Each bumper of a driverless field robot slides on two 20 mm rods, and each rod needs a guide on the frame: 120 guides a year. Measure from the rod's axis and from the guide's outer face, toward which the bumper spring pushes. The frame's cross member lies above, its underside 29 mm over the axis, and covers a stretch from about 86 to 136 mm behind that face.

The rod runs in two flanged bushes, 24 mm outside and 10 mm long, one at each end; their flanges are 36 mm across. A collision pushes with up to 1.7 kN, 49 mm below the axis, and one rod may take it all. Mud and water reach the guide.

Because the push comes in 49 mm under the rod, it tries to cock the rod in its guide. The cure is length. At 120 mm the bush centres are 110 mm apart, and each carries 1.7 kN × 49 / 110 = 0.76 kN, or under 4 MPa on a 20 × 10 bush.

I saw the guide from 40 × 50 mm S235 bar. The 50 mm height brings its top up to the cross member, so it welds on without a bracket, and leaves 9 mm of steel under the bore. The 40 mm width covers the bush flanges.

Only about 34 mm of the length lies under the member, and the rest reaches outward. Welding there would pull a finished bore out of line, so the 24 mm hole is drilled and reamed afterwards, straight through for both bushes.

The model, in CadQuery:

```python
"""Bumper guide. The rod's axis is the z axis, y points up, and z = 0 is the face that the spring bears on."""

import cadquery as cq

FRAME_TOP = 1078
RAIL_H = 90
FRAME_UNDER = FRAME_TOP - RAIL_H
BUMPER_ROD_Z = 959
BUMPER_GUIDE_L = 120

result = (
    cq.Workplane("XY")
    .center(0, FRAME_UNDER - BUMPER_ROD_Z - 25)
    .rect(40, 50)
    .extrude(-BUMPER_GUIDE_L)
    .cut(cq.Workplane("XY").circle(24 / 2).extrude(-BUMPER_GUIDE_L))
)
```
